The vise is tightened with a loose handle that the user pushes on, swings and pulls off again, often many times a job. We need 1,500 a year.

It fits a square drive, 11.9 mm across flats, 18 mm long, with its corners rounded to 16 mm diameter. Take the shoulder at the drive's inner end as datum. A 24 mm collar ends 1.7 mm in front of that shoulder, and the vise's body ends 12 mm in front. Behind it there is free air. With the vise level, the table lies 145 mm below the drive's axis; the user may lift the handle off to pass it.

A 200 N pull at the middle of the grip must give at least 22 N·m. The hand needs room to clear the body. It will be dropped on concrete floors and handled with oily, gritty gloves.

Since it will be dropped, the handle is ductile iron, which bends where grey iron would snap. One casting, painted black, gives hub, arm and round grip.

The grip runs from 88 to 160 mm, so its middle is 124 mm out: 200 N × 0.124 m = 24.8 N·m. At that length it is lifted off to pass the table. The grip swells from 16 to 18 mm towards the end, which helps an oily glove. The arm tapers from about 17 mm at the hub to 13 mm. At the hub the bending is 200 N × 110 mm = 22 N·m, about 46 MPa.

The arm leans 2° away from the vise, which gives the knuckles a little more room.

The hub is 28 mm in diameter and 18 mm long, matching the drive. Its hole goes right through, so it can be drilled to 12.5 mm and then broached to a 12 mm square. The broach cuts only the corners, and the 0.1 mm of play lets the handle slip off by hand.

CAD program (FreeCAD, mm):

```python
"""Handle. The origin is the middle of the hub on the drive's axis, 9.1 mm behind the drive's shoulder; +Z points away from the vise."""

import FreeCAD as App
import Part
from FreeCAD import Vector

blend_r = 3
edge_r = 2
square = 12
hub_d, hub_l, hub_crown, hub_pilot_d, handle_l, grip_from = 28, 18, 0.8, 12.5, 160, 88
arm_d, grip_d, arm_lean = (19, 13), (16, 18), 2


def revolved(points, axis):
    profile = Part.Face(Part.makePolygon(points + points[:1]))
    return profile.revolve(Vector(0, 0, 0), axis, 360)


def handle_casting():
    hub = revolved([
        Vector(0, 0, -hub_l / 2 - hub_crown),
        Vector(hub_d / 2, 0, -hub_l / 2 + hub_crown),
        Vector(hub_d / 2, 0, hub_l / 2 - hub_crown),
        Vector(0, 0, hub_l / 2 + hub_crown),
    ], Vector(0, 0, 1))
    rims = [e for e in hub.Edges if not e.Degenerated and isinstance(e.Curve, Part.Circle)]
    hub = hub.makeFillet(edge_r, rims)

    arm = revolved([
        Vector(hub_d / 4, 0, 0),
        Vector(handle_l, 0, 0),
        Vector(handle_l, grip_d[1] / 2, 0),
        Vector(grip_from, grip_d[0] / 2, 0),
        Vector(grip_from - 2, arm_d[1] / 2, 0),
        Vector(hub_d / 2, arm_d[0] / 2 - 1, 0),
        Vector(hub_d / 4, arm_d[0] / 2 - 2, 0),
    ], Vector(1, 0, 0))
    end = max(arm.Faces, key=lambda f: f.CenterOfMass.x)
    arm = arm.makeFillet(blend_r, end.Edges)
    arm = arm.rotated(Vector(0, 0, 0), Vector(0, 1, 0), -arm_lean)
    return hub.fuse(arm).removeSplitter()


square_hole = Part.makeBox(square, square, 2 * hub_l, Vector(-square / 2, -square / 2, -hub_l))
pilot_hole = Part.makeCylinder(hub_pilot_d / 2, 2 * hub_l, Vector(0, 0, -hub_l))
handle = handle_casting().cut(square_hole).cut(pilot_hole).removeSplitter()

result = handle
Part.show(result)
```
